Each of a small drone's four motors ends in a bare steel can, with a plastic collar round it. A cap is wanted that finishes this end neatly and gives a propeller-removing fork something firm to bear on. 12,000 a year.

Heights are from the can's end face, on the shaft's axis:

- Can: 8.5 mm diameter, edge bevelled by 0.3 mm.
- Collar: 10.6 mm outside, top face at -1.0 mm.
- Shaft: 1.0 mm, turning, in a fixed bush of 2.0 mm flush with the can's end.
- Propeller hub: 3.9 mm across, underside at +1.6 mm, turning at up to 25,100 rpm. It carries a moulding mark underneath that must not touch.
- The fork pushes down with at least 10 N.
- The cap must come off when the collar is pulled away.

A fork pressing on a thin edge calls for metal, and a round piece this small turns quickly from bar. Aluminium 6061-T6 cuts cleanly, weighs little and takes a coloured anodised finish.

The bore of 8.54 mm slips over the can with 0.02 mm a side and is 1.0 mm deep, so the cap's floor lands on the can as its skirt reaches the collar. At 9.3 mm outside, the skirt is just under 0.4 mm thick and stays well inside the collar's edge. A dab of silicone holds it and lets go when the collar is pulled.

The cap is 2.4 mm high, so its rim ends 0.2 mm below the hub. Inside the rim a 7.5 mm dish, 0.5 deep, gives the hub's moulding mark 0.7 mm of room. The flat rim left for the fork is 0.5 mm wide. A 3.0 mm hole clears shaft and bush, with 0.9 mm of floor round it.

CAD program (OpenSCAD, mm):

```openscad
// Trim ring. Its z = 0 is the skirt's foot on the collar, 1.0 below the can's end face.
// MOTOR_Z (the can's rear face) and COLLAR_Z1 (the collar's top) are heights from the drone's belly.

$fn = 96;

LEAD_IN = 0.3;
CAN_L = 20;
MOTOR_Z = 5.9;
COLLAR_Z1 = 24.9;
TRIM_D = 9.3;  // a skirt of 0.4 round the can
TRIM_H = 2.4;
TRIM_BORE = 8.54;
TRIM_HOLE = 3.0;
TRIM_DISH_D = 7.5;
TRIM_DISH = 0.5;
TRIM_CHAMFER = 0.4;
TRIM_DEPTH = MOTOR_Z + CAN_L - COLLAR_Z1;

r = TRIM_D / 2;
bore = TRIM_BORE / 2;

module ring() {
    rotate_extrude()
        polygon([
            [bore + 0.15, 0],
            [r, 0],
            [r, TRIM_H - TRIM_CHAMFER],
            [r - TRIM_CHAMFER, TRIM_H],
            [TRIM_DISH_D / 2, TRIM_H],
            [TRIM_DISH_D / 2, TRIM_H - TRIM_DISH],
            [TRIM_HOLE / 2, TRIM_H - TRIM_DISH],
            [TRIM_HOLE / 2, TRIM_DEPTH],
            [bore, TRIM_DEPTH],
            [bore, LEAD_IN],
        ]);
}

ring();
```
